A 38 kg battery, 330 mm wide, lies on two rails in a mobile robot and must be held at both ends by the same part, 400 of which are needed a year. Measured from the rails' tops and the battery's centreline, the rails run at ±130 mm and have M6 threads 22 mm beyond the battery's end face; they end 40 mm beyond that face. At one end the battery has two M6 threads at ±110 mm, 45 mm up; at the other a plug faces a socket that floats by 2 mm, whose 81 × 27 mm nose comes through at the same height and whose flange takes M4 screws at ±56 mm. Reckon with 1 g of braking toward either end, in a dry indoor bay.

One angle serves both ends if it carries both hole patterns, so I cut and fold a single shape from 4.76 mm S235 and zinc plate it. The foot is 36 mm deep and stays on the rails, with two 6.6 mm holes for their screws. The upright is 75 mm high and 300 mm wide, enough to span both rails.

A 92 × 32 mm window lets the socket's nose float by 2 mm each way and still clear the edges. Two 6.6 mm holes take the battery's screws, and two M4 threads hold the socket, so nobody has to reach behind for a nut.

Braking at 1 g gives 373 N. If one stop takes it all, at its top edge, the fold sees 373 × 75 / (300 × 4.76² / 6) = 25 MPa.

CAD program (FreeCAD, mm):

```python
"""Battery stop."""

import FreeCAD as App
import Part
from FreeCAD import Vector

FLOOR_T = 4.76
CLEAR = {2.5: 2.9, 3: 3.4, 4: 4.5, 5: 5.5, 6: 6.6, 8: 9, 10: 11}
X, Y, Z = Vector(1, 0, 0), Vector(0, 1, 0), Vector(0, 0, 1)
BEARER_X = 130
BATTERY = (330, 500, 162)
STOP_W = 300
STOP_H = 75
STOP_T = FLOOR_T
STOP_FOOT = 36
PLUG_Z = 45


def fold(shape, corner, radius):
    """Rounds the long edge whose middle is at corner."""
    edges = [e for e in shape.Edges if (e.CenterOfMass - corner).Length < 1e-3]
    return shape.makeFillet(radius, edges)


def holes(places, d, depth, way):
    return [Part.makeCylinder(d / 2, depth, place, way) for place in places]


def mirrored(points):
    return [(way * u, v) for u, v in points for way in (-1, 1)]


STOP_SCREW = BATTERY[1] / 2 + 22
BATTERY_BOLTS, SOCKET_SCREWS = mirrored([(110, PLUG_Z)]), mirrored([(56, PLUG_Z)])

# Folded sheet: a foot on the floor and an upright wall
section = [(-STOP_FOOT, 0), (0, 0), (0, STOP_H), (-STOP_T, STOP_H), (-STOP_T, STOP_T), (-STOP_FOOT, STOP_T)]
points = [Vector(-STOP_W / 2, y, z) for y, z in section]
stop = Part.Face(Part.makePolygon(points + points[:1])).extrude(X * STOP_W)
stop = fold(stop, Vector(0, -STOP_T, STOP_T), STOP_T)
stop = fold(stop, Vector(0, 0, 0), 2 * STOP_T)

# Window for the plug, with rounded corners
window = Part.makeBox(92, STOP_T, 32, Vector(-92 / 2, -STOP_T, PLUG_Z - 32 / 2))
window = window.makeFillet(4, [e for e in window.Edges if e.BoundBox.YLength > STOP_T / 2])

cuts = [window]
foot_screws = mirrored([(BEARER_X, BATTERY[1] / 2 - STOP_SCREW)])
cuts += holes([Vector(x, y, 0) for x, y in foot_screws], CLEAR[6], STOP_T, Z)
cuts += holes([Vector(x, -STOP_T, z) for x, z in BATTERY_BOLTS], CLEAR[6], STOP_T, Y)
cuts += holes([Vector(x, -STOP_T, z) for x, z in SOCKET_SCREWS], 4, STOP_T, Y)

result = stop.cut(cuts).removeSplitter()
Part.show(result)
```
